We need a stiffener between a machine leg and its foot. The leg is an 80 × 80 × 4 mm steel tube, welded upright on a steel foot plate 90 mm wide and 20 mm thick. The plate runs 80 mm forward of the leg's front face.

Take the corner between that face and the plate's top as datum. An M20 levelling screw goes through the plate 43 mm forward, on the leg's centre line, and rises 55 mm above the plate. Its locknut is 30 mm across flats and has to be turned with a spanner. Your part stands beside it, with its middle plane 30 mm off the centre line. The leg is free for 105 mm upward.

If the machine rocks on two feet, one screw carries 5.6 kN. It stands in a dry workshop, on a floor that gets oily. Eight a year.

The screw pushes up 43 mm in front of the leg, so 5.6 kN × 43 mm = 240 N m tries to bend the foot up and pry at the leg's 4 mm wall. A triangular rib spreads that over a height of the leg, not just its bottom edge.

I make both legs 70 mm. Forward, that passes the screw by 27 mm and stays 10 mm inside the plate's end. Upward, the couple becomes 240 / 0.07 = 3.4 kN.

The rib is 10 mm thick. With its middle 30 mm off the centre line, it leaves about 8 mm to the locknut's corners, and the nut's other side stays open for the spanner.

It is laser cut from S235, like the steel it joins, welded in and painted with the frame. Both tips are cut blunt, 8 mm wide, because a sharp tip would melt away in the weld.

The inner corner is cut off at 45°, 10 mm along each edge. Left square, it would ride on the weld between leg and plate, a bead of about 4 mm, and the rib wouldn't sit against either. That leaves 60 mm of each edge to weld.

CAD program (OpenSCAD, mm):

```openscad
// Foot rib, drawn lying flat: the origin is in the corner of leg and plate, X runs forward, Y up the leg, and Z through the thickness.

$fn = 96;

RIB_T = 10;
FOOT_RIB = [70, 70];

size = FOOT_RIB;
t = RIB_T;
land = 8;
corner = 10;  // cut off to clear the weld between leg and plate

linear_extrude(height = t)
    polygon([
        [corner, 0],
        [size[0], 0],
        [size[0], land],
        [land, size[1]],
        [0, size[1]],
        [0, corner]
    ]);
```
